Where a pool robot's pump shaft leaves its dry hull, this piece closes the hole, holds the shaft's seals and passes 14 W of motor heat to the water. Datum is its flat motor-side face. The hull's roof starts 3 mm above and has a 54.2 mm hole up to 8 mm, with room for a 54 x 2 mm O-ring. Two M4 screws enter the roof 36 mm to each side. The motor's 2 mm plate lies on the datum face, with locating holes 24 mm from the axis and four M4 screw heads on a 38.9 mm circle.

Two seals, 8 x 16 x 7 mm, are pressed in from the dry side. Outside are 3 m of chlorinated water; 30,000 a year.

Heat decides the material: a plastic plug would insulate the motor. Aluminium A380 is die cast, then bored for the seals, since a cast bore's draft would loosen their fit. The wet side is powder coated against chlorine, while the seal bore and the motor's face are masked. A deep scratch in that coat would corrode, so it is the weak spot. The bore's mask also leaves the inner face of its lip bare, and water reaches that round the shaft. The outer seal's bevelled edge leaves 0.7 mm of the bore's wall wet as well. Before the seals go in, the lip's hole and inner face and the last 1 mm of the bore must be brushed with epoxy paint, right into the corner, or they corrode and let water past the outer seal.

A 54 mm plug fills the roof's hole and carries the O-ring. Behind it, a 3 mm flange bears on the roof from inside. Water gets as far as the O-ring, whose chamber in the roof is 57.25 mm across, so at 3 m it pushes inward with 0.0294 x 2,574 = 76 N. The 0.67 kg motor hangs on the same screws with 7 N, and the impeller's thrust, 6 kPa on 2,884 mm2, adds 17 N. That makes 100 N, so each screw carries 50 N.

The seal bore is 15 mm deep and ends at a 2 mm lip, which the seals cannot pass. Blind pockets, 3.5 mm deep, clear the motor's screw heads without opening a leak path. Two 3 mm pegs locate the plate.

The part in OpenSCAD (millimetres):

```openscad
// Pump flange. Plugs the hull's cover from inside, carries the pump's shaft seals and gives the motor's heat to the water.

$fn = 180;

eps = 0.01;
FAR = 400;
SIDES = [1, -1];
BIG_CLEAR = 4.5;
SHAFT_D = 8;
PUMP_FACE = [25, 2, 38.9, 4, 8];
PLATE_T = 2;
// two seals to a shaft, with grease between them, pressed from the dry side against a lip
SEAL_D = 16;
SEAL_W = 7;
SEALS = 2;
SEAL_TUBE = 21;
SEAL_LIP = 2;
SEAL_FOOT = PLATE_T + 1;  // over the motor's face
SEAL_TOP = SEAL_FOOT + SEALS * SEAL_W;
SINK_D = 54;
SINK_T = 3;
SINK_FLOOR = 6;
SINK_H = 8;
SINK_EARS = 36;
SINK_PEGS = 24;
SINK_RIM = SINK_D / 2 + 3.5;
SINK_DRAFT = 2;
EAR_D = 11;
EAR_FILLET = 3;

function lean(length, angle) = length * tan(angle);

// A round boss or core pin, d across at z = 0, that narrows upwards.
// before and after lengthen it at its ends, along the same slope.
module peg(d, length, draft, before = 0, after = 0) {
    translate([0, 0, -before])
        cylinder(h = before + length + after,
                 r1 = d / 2 + lean(before, draft),
                 r2 = d / 2 - lean(length + after, draft));
}

module bolt_circle(face) {
    for (k = [0:3])
        rotate(45 + 90 * k) translate([face[2] / 2, 0, 0]) children();
}

// The seat of a shaft's seals and the hole in the lip beyond them, for a motor whose face lies at this height.
module seal_seat(face, lip = SEAL_LIP) {
    translate([0, 0, -eps]) cylinder(h = face + SEAL_TOP + eps, d = SEAL_D);
    peg(SEAL_D + 0.8, 0.5, 40, before = eps);
    translate([0, 0, face + SEAL_TOP - eps]) cylinder(h = lip + 2 * eps, d = SHAFT_D + 2);
}

// The rounded inner corners between the rim and one ear
module ear_web() {
    y = EAR_D / 2 + EAR_FILLET;
    x = sqrt(pow(SINK_RIM + EAR_FILLET, 2) - y * y);
    difference() {
        linear_extrude(SINK_T) polygon([[0, 0], [x, -y], [x, y]]);
        for (side = SIDES)
            translate([x, side * y, 0])
                peg(2 * EAR_FILLET, SINK_T, -SINK_DRAFT, before = eps, after = eps);
    }
}

module sink_plate() {
    flat = SINK_D / 2 + 3;
    low = flat + lean(eps, SINK_DRAFT);
    high = flat - lean(SINK_T + eps, SINK_DRAFT);
    intersection() {
        peg(2 * SINK_RIM, SINK_T, SINK_DRAFT);
        // a flat takes the gate
        rotate([90, 0, 90])
            linear_extrude(FAR, center = true)
                polygon([[-low, -eps], [low, -eps], [high, SINK_T + eps], [-high, SINK_T + eps]]);
    }
    hull()
        for (side = SIDES)
            translate([side * SINK_EARS, 0, 0]) peg(EAR_D, SINK_T, SINK_DRAFT);
    ear_web();
    mirror([1, 0, 0]) ear_web();
}

module sink_disc(draft = 1, chamfer = 0.7) {
    r = SINK_D / 2;
    top = r - lean(SINK_H - SINK_T, draft);
    rotate_extrude()
        polygon([
            [0, SINK_T / 2],
            [r, SINK_T / 2],
            [r, SINK_T],
            [top + chamfer * sin(draft), SINK_H - chamfer * cos(draft)],
            [top - chamfer, SINK_H],
            [0, SINK_H]
        ]);
}

module flange() {
    difference() {
        union() {
            difference() {
                union() {
                    sink_plate();
                    sink_disc();
                }
                translate([0, 0, SINK_H]) mirror([0, 0, 1])
                    peg(SINK_D - 6, SINK_H - SINK_FLOOR, 10, before = eps);
            }
            translate([0, 0, SINK_FLOOR])
                peg(SEAL_TUBE + 0.6, SEAL_TOP + SEAL_LIP - PLATE_T - SINK_FLOOR, 1.5, before = 1);
            // pegs that locate the motor's plate
            for (side = SIDES)
                translate([0, side * SINK_PEGS, 0]) mirror([0, 0, 1])
                    peg(3, PLATE_T - 0.2, 2, before = 1);
        }
        // blind pockets over the heads of the motor's screws
        bolt_circle(PUMP_FACE) peg(9.2, 3.5, 3, before = eps);
        seal_seat(-PLATE_T);
        for (side = SIDES)
            translate([side * SINK_EARS, 0, 0])
                peg(BIG_CLEAR + 0.3, SINK_T, 2, before = eps, after = eps);
    }
}

flange();
```
